- Four pegs stick out of each flank of a bench instrument, to park idle sample lines. The flank is only 1.21 mm aluminium sheet. This part keeps a knock on a peg from denting it.
- Pegs: 12 mm in diameter, 46 mm long, in a level row at 0, 43, 86 and 129 mm. Each is held by an M4 screw from inside the panel.
- Load: a hand's knock, taken as 50 N at a peg's tip, so 2.3 N m at the panel.
- Room behind the panel: 12.7 mm deep, from 27 mm before the first peg to 123 mm past the last, 35 mm above the row and 26 mm below it.
- Indoors, out of sight, with occasional solvent vapour.
- 300 a year.

A knock of 2.3 N m has to be spread over more sheet than the 12 mm foot of a peg. A flat backing strip does that, clamped to the panel by the pegs' own screws.

It is laser-cut from 2.28 mm 5052 aluminium. Bending stiffness grows with the cube of thickness, so the strip is (2.28 / 1.21)³ = 6.7 times as stiff as the panel it backs. Screw heads still have ample room in the 12.7 mm gap.

One strip serves all four pegs. It is 155 mm long and 26 mm wide, so each end hole's centre lies 13 mm from the three nearest edges, and a blow on one peg also leans on its neighbours. The holes are 4.5 mm, for M4 with some play. The corners are rounded to 4 mm, and the strip is tumbled to take off the burr. It needs no folding and no coating.

CAD program (CadQuery, mm):

```python
"""Holder strip. Backs the side panel, so that a knock on a peg doesn't dent it.

The first peg, the brief's 0, is at y = 45; the row lies on z = 0, and x = 0 is the middle of the thickness.
"""

import cadquery as cq

STIFF_T = 2.28
CLEAR = {3: 3.4, 4: 4.5, 5: 5.5}
HOLDER_YS = (45, 88, 131, 174)
STRIP_W, STRIP_END = 26, 13

strip = (
    cq.Workplane("YZ")
    .center((HOLDER_YS[0] + HOLDER_YS[-1]) / 2, 0)
    .rect(HOLDER_YS[-1] - HOLDER_YS[0] + 2 * STRIP_END, STRIP_W)
    .extrude(STIFF_T / 2, both=True)
    .edges("|X")
    .fillet(4)
    .faces(">X")
    .workplane(origin=(0, 0, 0))
    .pushPoints([(y, 0) for y in HOLDER_YS])
    .hole(CLEAR[4])
)

result = strip
```
